Under a floor robot, this part takes 5.5 l/s of dusty air from the floor up to the dust bin, crosses 7 mm sills and is needed 60,000 times a year. Measured from the wheel axle's line (y ahead) and the floor (z up), it fits a base plate whose underside is at z 10, through an opening 80 wide from y -4.6 to 15.5, with holes for 2.9 screws at x ±45, y 10, and a battery door beginning at y 24.3. Its upper end meets a foam frame, 63 x 26 outside and 55 x 18 inside, on a bin face that rises forward at 45° through y 3.5, z 31.7; the foam is 3 thick and seals at 2.1. It also clamps against the plate a rubber lip that hangs down to the floor: the lip's head is 1.5 high and reaches 3.6 inside a line that runs across at y -9, turns forward at x ±48 and spreads to ±55 at y 18.

Fast air at the floor lifts dirt, so the inlet is kept low and small: 80 x 15, with its edge 7 above the floor. The lip closes the rear and the sides, so the flow comes in from the front, under the plate and between the lip's two sides: through 106 x 7 mm at the inlet's front edge, at 0.0055/0.00074 = 7.4 m/s. Within 8 mm of height the funnel narrows to 56 wide, and the duct above narrows only slightly, which gives 7 to 8 m/s, so that dirt keeps moving.

ABS, injection moulded, gives the funnel, duct and mounting plate in one piece, with walls of 2.2 in the duct. The top is cut at 45°, 2.1 from the bin's face, and so squeezes the foam by 30%.

Along the plate's rear and sides runs a step 1.3 high. The lip's 1.5 head lies in it and is pinched by 0.2 when the two screws are tightened. In front, the plate's underside ramps up from 7 to 8.5, which helps it over a sill.

Each of the two screw holes has a 90° countersink, 6.3 across at the underside, and takes a countersunk screw, 2.9 x 9.5, whose head lies flush at 7 above the floor. In plain holes, pan heads, 2.4 high, would hang to 4.6. The wheels would lift them over a sill that is met squarely, but a narrow 7 mm sill crossed aslant can pass between the wheels and would catch a head by up to 2.4.

CAD program (build123d, mm):

```python
"""Suction mouth. A flat funnel and the duct that rises from it to the bin's chin."""

import math
from build123d import *

SIDES = (1, -1)  # right, left
DRAFT = 1.0
DEEP_DRAFT = 0.6  # ribs, bores and walls that guide
LARGE = (2.9, 2.3, 3.3, 6.2)
SCREW_HEAD = (6.3, 1.7)  # width and height of a 2.9 screw's countersunk head
BODY_R = 165
BELLY_Z = 10
BAY_Y0 = 24
MOUTH_HALF, MOUTH_Y0, MOUTH_Y1, MOUTH_Z, MOUTH_SCREW_X, MOUTH_SCREW_Y = 40, -2, 13, 7, 45, 10
LIP_Y, LIP_HALF, LIP_END_Y, LIP_FLARE, LIP_T, LIP_HEAD = -9, 48, 18, 8, 1.5, 1.3  # its wings gather dirt toward the mouth
INLET_Y = 3.5
INLET_Z = 31.7
INLET_HALF = 27
GASKET_GAP = 2.1


def polar(radius, angle, origin=(0, 0)):
    return origin[0] + radius * math.cos(math.radians(angle)), origin[1] + radius * math.sin(math.radians(angle))


def bearing(start, end):
    return math.degrees(math.atan2(end[1] - start[1], end[0] - start[0]))


def lean(height, angle=DRAFT):
    return abs(height) * math.tan(math.radians(angle))


def oblong(x0, x1, y0, y1, corner=0):
    with BuildSketch() as outline:
        with Locations(((x0 + x1) / 2, (y0 + y1) / 2)):
            if corner:
                RectangleRounded(abs(x1 - x0), abs(y1 - y0), corner)
            else:
                Rectangle(abs(x1 - x0), abs(y1 - y0))
    return outline.sketch


def disc(radius, at=(0, 0)):
    with BuildSketch() as outline:
        with Locations(at):
            Circle(radius)
    return outline.sketch


def figure(*points):
    area = sum(a[0] * b[1] - b[0] * a[1] for a, b in zip(points, points[1:] + points[:1]))
    with BuildSketch() as outline:
        Polygon(*(points if area > 0 else points[::-1]), align=None)
    return outline.sketch


def belt(circles):
    """The outline that a band takes round circles (centre, radius), given anticlockwise."""
    pairs = list(zip(circles, circles[1:] + circles[:1]))
    normals = [bearing(a, b) - math.degrees(math.acos((ra - rb) / math.dist(a, b))) for (a, ra), (b, rb) in pairs]
    with BuildSketch() as outline:
        with BuildLine():
            for ((a, ra), (b, rb)), before, after in zip(pairs, normals[-1:] + normals, normals):
                CenterArc(a, ra, before, (after - before) % 360)
                Line(polar(ra, after, a), polar(rb, after, b))
        make_face()
    return outline.sketch


def tapered(outline, z0, z1, angle=DRAFT, on=Plane.XY):
    """Solids on an outline from z0 to z1, whose sides lean in toward z1."""
    way, solids = Vector(0, 0, z1 - z0), []
    for face in outline.faces():
        solid = Solid.extrude(Pos(0, 0, z0) * face, way)
        if angle:
            sides = [f for f in solid.faces() if abs(f.normal_at().Z) < 0.5]
            solid = solid.draft(sides, Plane((0, 0, z0), z_dir=way), angle)
        solids.append(on.location * solid)
    return solids


def raise_up(outline, z0, z1, angle=DRAFT, on=Plane.XY):
    add(tapered(outline, z0, z1, angle, on))


def sink(outline, z0, z1, angle=DRAFT, on=Plane.XY):
    add(tapered(outline, z0, z1, angle, on), mode=Mode.SUBTRACT)


def pegs(spots, d, z0, z1, angle=DEEP_DRAFT, mode=Mode.ADD):
    """Round posts, d across at z0, that taper toward z1."""
    add([solid for at in spots for solid in tapered(disc(d / 2, at), z0, z1, angle)], mode=mode)


def holes(spots, d, z0, z1, angle=0):
    pegs(spots, d, z0, z1, angle, Mode.SUBTRACT)


def chin(off=0.0):
    """The plane of the bin's sloping chin, moved off outward; its y runs up the slope, its z into the bin."""
    return Plane((0, INLET_Y, INLET_Z), x_dir=(1, 0, 0), z_dir=(0, -1, 1)).offset(-off)


def lip_outline(grow, end_y=LIP_END_Y):
    """What lies inside the lip's middle line."""
    r = 6
    right = [(LIP_HALF - r, LIP_Y + r), (LIP_HALF + LIP_FLARE - r, LIP_END_Y + 3)]
    return belt([(at, r + grow) for at in right + [(-x, y) for x, y in right[::-1]]]) - oblong(-BODY_R, BODY_R, end_y, BODY_R)


throat_z, top, wall, nose_y = MOUTH_Z + 8, INLET_Z + 10, 2.2, BAY_Y0 - 1.5
front = lambda z: MOUTH_Y1 - lean(z - MOUTH_Z, 3)
with BuildPart() as mouth:
    for mode, rows in ((Mode.ADD, ((BELLY_Z, MOUTH_HALF - 1.5, wall), (throat_z + 2, INLET_HALF + 1 + wall, wall), (top, INLET_HALF + wall, wall))),
                       (Mode.SUBTRACT, ((MOUTH_Z, MOUTH_HALF, 0), (throat_z, INLET_HALF + 1, 0), (top, INLET_HALF, 0)))):
        for z, half, grow in rows:
            with BuildSketch(Plane.XY.offset(z)):
                add(oblong(-half, half, MOUTH_Y0 - grow + lean(z - MOUTH_Z, 2), front(z) + grow))
        loft(ruled=True, mode=mode)
        if mode == Mode.ADD:
            raise_up(lip_outline(-LIP_T / 2 - 0.1, LIP_END_Y + 0.5), MOUTH_Z, BELLY_Z - LIP_HEAD, 0)
            raise_up(lip_outline(-LIP_T / 2 - 3.1, nose_y), MOUTH_Z, BELLY_Z, 0)
            sink(figure((MOUTH_Y1 + 3, MOUTH_Z), (nose_y, MOUTH_Z), (nose_y, BELLY_Z - LIP_HEAD - 0.2)), -BODY_R, BODY_R, 0, Plane.YZ)  # rides over sills
    sink(oblong(-MOUTH_HALF, MOUTH_HALF, -16, 30), 0, 20, 0, chin(GASKET_GAP))
    holes([(s * MOUTH_SCREW_X, MOUTH_SCREW_Y) for s in SIDES], LARGE[2], MOUTH_Z, BELLY_Z)
    holes([(s * MOUTH_SCREW_X, MOUTH_SCREW_Y) for s in SIDES], SCREW_HEAD[0], MOUTH_Z, MOUTH_Z + SCREW_HEAD[1], 45)  # countersinks keep the heads clear of sills

result = mouth.part
```
